This cover closes the top of a spray drone's nose over its power electronics.

Datum: middle of the front face's lower edge; figures are mm back / up.
- A lower shell meets it along a line through 14/0, 32/27 and 216/71.
- A window, 212 wide and 40 high, round-ended, is centred 8 below datum and shared with that shell. Its frame takes a screw each side at 126 out, 9 up.
- Frame rails lie 204 to 229 out each side. Their tops slope up 9° toward the back and are 93 up at 318 back. An M4 bolt, with a lock nut inside, crosses each at 318/79.
- The frame's corners stand on the rails' outer faces, beside the cover from 118 to 264 back and up to 83 up.
- The electronics tub is 207 wide. Its top runs from 86/111 to 167/98, with leads above. More leads run from its back to the battery, 42 wide in the middle and up to 104 up.
- The battery lifts out upward: 270 wide and 118 long, centred 284 back, with a nose 92 wide reaching to 182 back. A latch on the left holds it: 26 wide, centred 284 back, its tip 148 up. Pressed open, the tip reaches 148 out.
- Rotor wash loads it with about 70 N.
- Sun, pesticide, hosing; off for service in minutes.
- 2,000 a year.

Crews take this cover off to reach the electronics, so it lifts straight up after four screws: two at the window's frame, two at the rails. At the rails, 2.2 mm tabs hang inside, where the M4 bolts catch them.

ASA keeps its strength and colour in the sun, and moulding gives the double curves in one piece. The wall is 3 mm, since the shell is over 500 mm wide and open at the back, where the battery bay cuts into it. The bay is 296 mm wide, 13 mm clear of the pack on each side, which gives a swinging battery some room. On the left the latch needs it: pressed open, its tip comes to 148.2 mm out, where the leaning wall stands at 149.8 mm, so 1.6 mm is left.

It leaves the mould upward too. The cheeks lean 4°, the front face and the bay's walls 1.5°, and the mould parts in steps along the line where the lower shell meets it. Notches clear the rails and the frame's corners. Only the four screw holes are drilled afterwards.

The model, in CadQuery:

```python
"""Nose cover. The brief's datum lies at (0, -563, 461); y runs back, z up."""

from math import radians, sin, tan
import cadquery as cq

LEFT = 1
RIGHT = -1
SIDES = (LEFT, RIGHT)
WALL, NOSE_WALL = 2.5, 3  # moulded covers
FRAME_Z, FRAME_SLOPE = 560, 9
RAIL_W = 25
RAIL_H = 65
RAIL_OUT = 229
RAIL_IN = RAIL_OUT - RAIL_W
NOSE_Y, WINDOW_Z, WINDOW_W, WINDOW_H, NOSE_SCREW = -563, 453, 212, 40, (126, 470)
NOSE_SEAM = [(-600, 461), (-549, 461), (-531, 488), (-314, 540), (-300, 556), (-258, 563), (-254, 555), (-150, 571)]
HORN_SCREW, HORN_RIB, BAY_X = (-245, 540), -284, 148
XY, YZ = cq.Plane.XY(), cq.Plane.YZ()
XZ = cq.Plane.XZ()  # its normal is -y
CLEAR = {2.5: 2.9, 3: 3.4, 4: 4.5, 5: 5.5, 6: 6.6, 8: 9}


def slope(angle):
    return tan(radians(angle))


def bends(corners):
    """Lines and arcs through corners (x, y) or (x, y, radius)."""
    spots, count, arcs = [cq.Vector(*c[:2]) for c in corners], len(corners), []
    for k, here in enumerate(spots):
        if len(corners[k]) < 3:
            arcs.append((here, None, here))
            continue
        radius = corners[k][2]
        back, on = (spots[k - 1] - here).normalized(), (spots[(k + 1) % count] - here).normalized()
        half = back.getAngle(on) / 2
        reach = radius / tan(half)
        arcs.append((here + back * reach, here + (back + on).normalized() * (radius / sin(half) - radius), here + on * reach))
    edges = []
    for k, (start, middle, end) in enumerate(arcs):
        if middle is not None:
            edges.append(cq.Edge.makeThreePointArc(start, middle, end))
        following = arcs[(k + 1) % count][0]
        if (following - end).Length > 1e-4:
            edges.append(cq.Edge.makeLine(end, following))
    return cq.Wire.assembleEdges(edges)


def oblong(w, h, r=0, at=(0, 0)):
    rounding = (r,) if r else ()
    return [(at[0] + x * w / 2, at[1] + y * h / 2, *rounding) for x, y in ((1, -1), (1, 1), (-1, 1), (-1, -1))]


def both_sides(half):
    """An outline from its half at x >= 0."""
    return half + [(-c[0], *c[1:]) for c in half[::-1] if c[0]]


def grown(corners, by):
    """The same corners with every side moved outward."""
    spots = [cq.Vector(*c[:2]) for c in corners]
    turn = 1 if sum(a.cross(b).z for a, b in zip(spots, spots[1:] + spots[:1])) > 0 else -1
    out = []
    for k, c in enumerate(corners):
        a, b = (spots[k] - spots[k - 1]).normalized(), (spots[(k + 1) % len(spots)] - spots[k]).normalized()
        moved = spots[k] + cq.Vector(a.y + b.y, -a.x - b.x) * (turn * by / (1 + a.dot(b)))
        bulge = 1 if a.cross(b).z * turn > 0 else -1
        out.append((moved.x, moved.y, *([c[2] + bulge * by] if len(c) > 2 else [])))
    return out


def prism(corners, start, end, plane=XY, draft=0):
    """The outline drawn from start to end along the plane's normal; with draft it narrows on the way."""
    first = bends(corners).moved(plane.location * cq.Location((0, 0, start)))
    if draft:
        narrowed = grown(corners, -slope(draft) * abs(end - start))
        last = bends(narrowed).moved(plane.location * cq.Location((0, 0, end)))
        solid = cq.Solid.makeLoft([first, last], True)
    else:
        solid = cq.Solid.extrudeLinear(first, [], plane.zDir * (end - start))
    return cq.Workplane(obj=solid)


def beyond(at, direction, inset=0):
    """All that lies past a plane."""
    plane = cq.Plane(origin=at, normal=direction)
    return cq.Workplane(plane).workplane(offset=-inset).rect(2000, 2000).extrude(1000)


def evened(rows, count):
    """Rows at even steps, on curves through the given ones that never overshoot them."""
    rates = [[(v - u) / (b[0] - a[0]) for u, v in zip(a, b)] for a, b in zip(rows, rows[1:])]
    slopes = [rates[0], *([2 * p * q / (p + q) if p * q > 0 else 0 for p, q in zip(a, b)] for a, b in zip(rates, rates[1:])), rates[-1]]
    out = []
    for i in range(count):
        x = rows[0][0] + (rows[-1][0] - rows[0][0]) * i / (count - 1)
        k = max(j for j in range(len(rows) - 1) if rows[j][0] <= x + 1e-6)
        h = rows[k + 1][0] - rows[k][0]
        t = (x - rows[k][0]) / h
        out.append([(1 + 2 * t) * (1 - t) ** 2 * a + t * (1 - t) ** 2 * h * p + t * t * (3 - 2 * t) * b + t * t * (t - 1) * h * q for a, b, p, q in zip(rows[k], rows[k + 1], slopes[k], slopes[k + 1])])
    return out


def eased(spots, shares):
    """A closed section through 3D corners; each is eased over its share of the two sides that meet there."""
    cuts = [(p + (spots[k - 1] - p) * s[0], p, p + (spots[(k + 1) % len(spots)] - p) * s[1]) for k, (p, s) in enumerate(zip(spots, shares))]
    edges = []
    for k, (a, p, b) in enumerate(cuts):
        if (a - b).Length > 1e-6:
            edges.append(cq.Edge.makeBezier([a, p, b]))
        following = cuts[(k + 1) % len(cuts)][0]
        if (following - b).Length > 1e-6:
            edges.append(cq.Edge.makeLine(b, following))
    return cq.Wire.assembleEdges(edges)


def skin(halves, shares, inset):
    """A loft along y through half sections of 3D corners, each from the middle of the closed side to the open one, less a wall of inset."""
    sections = []
    for k, half in enumerate(halves):
        before, after = halves[max(k - 1, 0)], halves[min(k + 1, len(halves) - 1)]
        spots = []
        for j, p in enumerate(half):
            run = after[j] - before[j]
            sides = [
                half[j] - half[j - 1] if j else cq.Vector(half[1].x, 0, half[0].z - half[1].z),
                half[j + 1] - half[j] if j + 1 < len(half) else half[j] - half[j - 1],
            ]
            normals = [s.cross(run).normalized() * (1 if half[0].z > half[-1].z else -1) for s in sides]
            a, b = (cq.Vector(n.x, 0, n.z) for n in normals)
            det = a.x * b.z - a.z * b.x
            both = (a + b) * 0.5
            if abs(det) > 0.15:
                move = cq.Vector(b.z - a.z, 0, a.x - b.x) * (1 / det)
            else:
                move = both * (1 / both.dot(both))
            spots.append(p - move * inset)
        whole = spots + [cq.Vector(-p.x, p.y, p.z) for p in spots[:0:-1]]
        sections.append(eased(whole, shares + [s[::-1] for s in shares[:0:-1]]))
    return cq.Workplane(obj=cq.Solid.makeLoft(sections))


RAIL = cq.Location((0, 0, FRAME_Z), (FRAME_SLOPE, 0, 0))
NOSE_ROWS = [  # y, crown z, then (x, z) of the hump's edge, the valley, the shoulder and the cheek's top
    (-566, 486, 82, 485, 94, 481, 113, 481, 154, 475), (-548, 524, 88, 522, 100, 511, 121, 515, 173, 490), (-523, 560, 97, 558, 110, 544, 133, 550, 200, 505),
    (-491, 584, 108, 584, 121, 570, 148, 576, 233, 521), (-459, 596, 119, 600, 132, 588, 161, 594, 255, 538), (-419, 602, 131, 611, 144, 603, 174, 610, 261, 556),
    (-378, 604, 140, 616, 154, 613, 183, 618, 248, 568), (-330, 610, 146, 624, 163, 624, 187, 626, 235, 578), (-270, 620, 148, 634, 165, 634, 192, 636, 232, 588), (-200, 630, 148, 645, 165, 645, 196, 647, 231, 598)]
CHEEK_LEAN = 4
LEDGE = (70, -357, 590)  # on each side of the battery's nose


def nose_body(inset=0):
    halves = []
    for y, crown, *c in evened(NOSE_ROWS, 25):
        foot = c[7] - 60
        halves.append([cq.Vector(0, y, crown), *(cq.Vector(x, y, z) for x, z in zip(c[::2], c[1::2])), cq.Vector(c[6] + 60 * slope(CHEEK_LEAN), y, foot - inset)])
    body = skin(halves, [(0.8, 0.8), (0.06, 0.3), (0.3, 0.2), (0.2, 0.08), (0.08, 0.12), (0, 0)], inset)
    # the flat face round the window, drafted away from the seam
    body = body.cut(beyond((0, NOSE_Y, NOSE_SEAM[0][1]), (0, -1, slope(1.5)), inset))
    body = body.cut(beyond((0, -209, 575), (0, 66, 31), inset))
    body = body.cut(beyond((0, -209, 575), (0, 1, 0.03), inset))

    corners = both_sides([(0, -392), (BAY_X, -372, 22), (BAY_X, -150)])
    bay = prism(grown([(0, -392, 600), *corners[1:]], inset), 540, 680, draft=-1.5)
    for side in SIDES:
        ledge = oblong(120 - 2 * inset, 80 - 2 * inset, 6 - inset, (side * (LEDGE[0] + 60), LEDGE[1] - 40))
        bay = bay.cut(prism(ledge, LEDGE[2] - inset, 530, draft=-1.5))
    return body.cut(bay)


def above_seam():
    return prism([*NOSE_SEAM, (-150, 700), (-600, 700)], -300, 300, YZ)


def window_plan(play=0):
    return oblong(WINDOW_W + play, WINDOW_H + play, 19, (0, WINDOW_Z))


def window_way():
    return prism(window_plan(0.6), -NOSE_Y - 8, -NOSE_Y + 5, XZ)


def rail_top():
    return cq.Plane(RAIL * cq.Location((0, 0, RAIL_H / 2)))


def nose_clearances():
    """Notches over the frame's corners, the rails and the leads from the tub to the battery."""
    corner = [(-448, 440), (-445, 538, 10), (-335, 540), (-318, 561, 4), (-300, 562), (-296, 440)]
    leads = prism(both_sides([(25, 530), (24, 570, 4)]), 380, 404, XZ)
    return [prism(corner, side * 222, side * 300, YZ) for side in SIDES] + [prism(oblong(600, 200, at=(0, -230)), 0.5, -60, rail_top()), leads]


def nose_cover_moulding():
    cover = nose_body()
    for side in SIDES:
        rib = prism(oblong(8, 4, 1, (side * 234, HORN_RIB)), 550, 588, draft=1.5)
        cover = cover.union(rib.cut(beyond((side * 238, 0, 556), (side, 0, 0.22))))
    cover = cover.cut(nose_body(NOSE_WALL)).intersect(above_seam())
    for notch in [window_way(), *nose_clearances()]:
        cover = cover.cut(notch)
    middle = nose_body(WALL / 2)
    for side in SIDES:
        tab = prism(oblong(2.2, 14, at=(side * (RAIL_IN - 1.3), HORN_SCREW[0])), HORN_SCREW[1] - 7, 650, draft=-0.55)
        cover = cover.union(tab.intersect(middle))
    return cover


# place, direction, diameter, depth
NOSE_HOLES = [((side * NOSE_SCREW[0], NOSE_Y, NOSE_SCREW[1]), (0, 1, 0), 3.2, 4) for side in SIDES] + [((side * RAIL_IN, *HORN_SCREW), (-side, 0, 0), CLEAR[4], 5) for side in SIDES]

result = nose_cover_moulding()
for at, direction, d, depth in NOSE_HOLES:
    result = result.cut(cq.Workplane(cq.Plane(origin=at, normal=direction)).circle(d / 2).extrude(depth))
```
